Under four of the drone's motor housings hangs a spray lance. This part closes the housing from below and carries the lance. The origin is on the motor's axis at the arm's height; x points away from the hub.

The housing's flat underside is at z -30. Its outline is an octagon 148 mm across flats, with a tail narrowing to 72 mm wide at x -118. It has M4 threads at (69, ±28.5), (-28.5, ±69) and (-106, ±33).

The lance's stem is a 50 mm aluminium tube on the motor's axis, with its upper end at z -110. Stem and atomiser weigh about 0.6 kg and shake with the rotor. Two 4 mm leads go down inside the stem. A 6 mm hose must come out at x 44, y 0 and run straight down beside it.

Pesticide, fertiliser and a washing hose reach every face. We need 400 a year.

A closing plate and a tube holder could be two parts with a seal between them. Moulded as one in PA6-GF30 they need no joint, and there is no metal in them to corrode. The mould is a real cost at 400 a year, so the part is drawn for a simple tool that opens along the axis; its core pins form the screw and hose holes.

The flange is 2.5 mm thick, follows the housing's outline and has six 4.5 mm holes. From it a cone runs from 132 mm down to a neck of about 56 mm, which spreads the lance's shaking over a wide ring. The wall stays near 2.5 mm, and the corners are rounded.

The neck holds the stem over 18 mm, glued in, against an inner lip that sets its height. The seat is 50.4 mm wide there and widens by 0.04 mm per mm toward its mouth. A drawn tube can be 0.2 mm over size and the moulded seat 0.2 mm under; both are then 50.2 mm at the lip, and the stem just reaches it. In a seat of 50.1 mm such a stem would jam about 8 mm short. The glue is an epoxy that fills the gap, 0.2 mm a side at the lip and 0.55 mm at the mouth, and the stem is held against the lip, which keeps it square, until the epoxy has set. The lip leaves a 44 mm opening for the leads. A 7 mm hole at x 44 lets the hose out on its straight line down.

The model, in OpenSCAD:

```openscad
// Lance cone. Closes an upright pod from below and carries the stem.

$fn = 180;

CLEAR_4 = 4.5;
POD_FLATS = 148;
POD_BOTTOM = -30;
POD_CORNER = 6;
TAIL_X = -118;
TAIL_W = 72;
COVER_T = 2.5;
COVER_SCREWS = [for (p = [[69, 28.5], [-28.5, 69], [-106, 33]]) for (side = [1, -1]) [p.x, side * p.y]];
SHELL_T = 2.5;
CONE_R = 66;
CONE_Z = -108;
CONE_END = -128;
STEM_D = 50;
STEM_TOP = -110;
LANCE_HOSE_R = 44;
LANCE_HOLE = 7;

POD_SIDE = POD_FLATS / 2 * tan(22.5);
DRAFT = tan(1.1);
STEM_SEAT = STEM_D / 2 + 0.2;  // at the lip; the thickest drawn tube still reaches it in the tightest moulded seat

under = POD_BOTTOM - COVER_T;
grip = STEM_TOP - CONE_END;
neck = STEM_SEAT + SHELL_T + 0.6;
slope = SHELL_T * 1.1;

function xy(p) = [p.x, p.y];
function unit(v) = v / norm(v);

// The arc of radius r that rounds corner p, between its neighbours.
function corner_arc(before, p, after, r, steps = 16) =
    let (
        a = unit(before - p),
        b = unit(after - p),
        half = acos(a * b) / 2,
        centre = p + unit(a + b) * r / sin(half),
        start = p + a * r / tan(half) - centre,
        from = atan2(start.y, start.x),
        sweep = sign(a.y * b.x - a.x * b.y) * (180 - 2 * half)
    )
    [for (i = [0:steps]) centre + r * [cos(from + sweep * i / steps), sin(from + sweep * i / steps)]];

// The points of an outline; a third number rounds that corner.
function rounded(points) =
    let (n = len(points))
    [for (i = [0:n - 1])
        let (p = points[i])
        each len(p) == 3
            ? corner_arc(xy(points[(i + n - 1) % n]), xy(p), xy(points[(i + 1) % n]), p[2])
            : [p]];

// A solid of revolution about z, from its points [r, z]; a third number rounds that corner.
module turned(profile) {
    rotate_extrude() polygon(rounded(profile));
}

module pod_outline() {
    a = POD_FLATS / 2;
    b = POD_SIDE;
    polygon(rounded([
        [a, b, POD_CORNER],
        [b, a, POD_CORNER],
        [-b, a, POD_CORNER],
        [TAIL_X, TAIL_W / 2],
        [TAIL_X, -TAIL_W / 2],
        [-b, -a, POD_CORNER],
        [b, -a, POD_CORNER],
        [a, -b, POD_CORNER]
    ]));
}

module cover_outline() {
    difference() {
        pod_outline();
        for (p = COVER_SCREWS) translate(p) circle(d = CLEAR_4);
    }
}

module hose_way() {
    translate([LANCE_HOSE_R, 0, CONE_Z + 18])
        cylinder(d = LANCE_HOLE, h = CONE_Z / 2 - (CONE_Z + 18));
}

difference() {
    union() {
        translate([0, 0, under])
            linear_extrude(COVER_T)
                difference() {
                    cover_outline();
                    circle(CONE_R);
                }
        // the cone, with a rim as thick as the cover
        turned([
            [CONE_R + 3, under + COVER_T],
            [CONE_R + 3, under],
            [CONE_R, under, 2],
            [neck, CONE_Z, 10],
            [neck - 0.4, CONE_END],
            [STEM_SEAT + grip * DRAFT, CONE_END],
            [STEM_SEAT, STEM_TOP],
            [STEM_SEAT - 3, STEM_TOP],
            [STEM_SEAT - 3, STEM_TOP + 2],
            [neck - slope, STEM_TOP + 2, 1.5],
            [CONE_R - slope - 1, under - 2, 3],
            [CONE_R - slope - 1, under + COVER_T]
        ]);
    }
    hose_way();
}
```
